Four of these parts spread the flame of an outdoor gas fire outwards from a central hub, so 1,200 are needed a year. Each starts in a level round socket, 25.25 mm in diameter and 7.5 mm deep, whose floor is 20 mm from the fire's axis. Gas enters through a 20 mm hole in that floor, at 0.4 m³/h and a few pascals, and should leave upwards at no more than 3.5 m/s, in a row reaching at least 160 mm from the axis. The outer end must be closed and rest on a flat support 1.5 mm below the socket's axis, within 255 mm of the fire's axis. It lies under lava rock, in rain, at up to 450 °C.

Stock stainless tube, 25 × 1.5 mm, fits the socket and needs only cutting, pressing and drilling. At 1,200 a year that beats a machined arm with a separate end cap.

The piece is 208.5 mm long. Its last 10 mm are pressed flat to 3 mm, two walls thick, so the underside lies exactly 1.5 mm below the axis and rests on the support. The flat is about 38 mm wide. Pressing alone isn't gas-tight, so a weld across the end seals it to the support.

Eight ports of 2.5 mm give 39 mm², and 0.4 m³/h leaves them at 2.8 m/s. They are drilled through the top wall only, 21 mm apart. The first is 18 mm from the inner end, clear of the socket's weld. The last is 185 mm from the fire's axis, just before the tube begins to flatten.

CAD program (FreeCAD, mm):

```python
"""Burner arm. A tube along x whose far end is pressed shut. The weld to its support runs across that end and seals it.

x = 0 is the inner end, on the socket's floor, 20 mm from the fire's axis. z points up from the socket's axis.
"""

import math
import FreeCAD as App
import Part
from FreeCAD import Vector

SPAN = 457
SOCKET_FLOOR = 20
TUBE_D, TUBE_WALL, TIP_FLAT = 25, 1.5, 10
PORT_D, PORTS, PORT_FIRST, PORT_PITCH = 2.5, 8, 18, 21
ARM_L = SPAN / 2 - SOCKET_FLOOR

flat_from = ARM_L - TIP_FLAT
round_to = flat_from - 1.2 * TUBE_D
flat_w = math.pi * (TUBE_D - TUBE_WALL) / 2 + TUBE_WALL


def slot_edges(width, height):
    """Top, -y end, bottom and +y end of the flat outline at flat_from."""
    half, r = (width - height) / 2, height / 2
    a = Vector(flat_from, half, r)
    b = Vector(flat_from, -half, r)
    c = Vector(flat_from, -half, -r)
    d = Vector(flat_from, half, -r)
    return [
        Part.LineSegment(a, b).toShape(),
        Part.Arc(b, Vector(flat_from, -half - r, 0), c).toShape(),
        Part.LineSegment(c, d).toShape(),
        Part.Arc(d, Vector(flat_from, half + r, 0), a).toShape(),
    ]


def circle_edges(radius, angles):
    """Circle at round_to, split at the given angles from +y towards +z."""

    def point(angle):
        return Vector(round_to, radius * math.cos(angle), radius * math.sin(angle))

    ends = angles + [angles[0] + 2 * math.pi]
    return [
        Part.Arc(point(a), point((a + b) / 2), point(b)).toShape()
        for a, b in zip(ends[:-1], ends[1:])
    ]


def tube(inset):
    """Round length and pressed transition, with the outline moved in by inset."""
    radius = TUBE_D / 2 - inset
    width, height = flat_w - 2 * inset, max(2 * (TUBE_WALL - inset), 0.1)
    half = (width - height) / 2

    # the slot's upper +y corner runs to the circle's +y point, the other three run radially
    corner = math.atan2(height / 2, half)
    circle = circle_edges(
        radius, [0, math.pi - corner, math.pi + corner, 2 * math.pi - corner]
    )
    slot = slot_edges(width, height)

    faces = [Part.makeRuledSurface(c, s) for c, s in zip(circle, slot)]
    faces += [Part.Face(Part.Wire(circle)), Part.Face(Part.Wire(slot))]
    shell = Part.makeShell(faces)
    shell.sewShape()
    transition = Part.makeSolid(shell)

    straight = Part.makeCylinder(radius, round_to, Vector(0, 0, 0), Vector(1, 0, 0))
    return straight.fuse(transition)


arm = tube(0).cut(tube(TUBE_WALL))

tip = Part.Face(Part.Wire(slot_edges(flat_w, 2 * TUBE_WALL))).extrude(
    Vector(TIP_FLAT, 0, 0)
)
ports = [
    Part.makeCylinder(PORT_D / 2, TUBE_D, Vector(PORT_FIRST + k * PORT_PITCH, 0, 0))
    for k in range(PORTS)
]

result = arm.fuse(tip).cut(Part.makeCompound(ports)).removeSplitter()
Part.show(result)
```
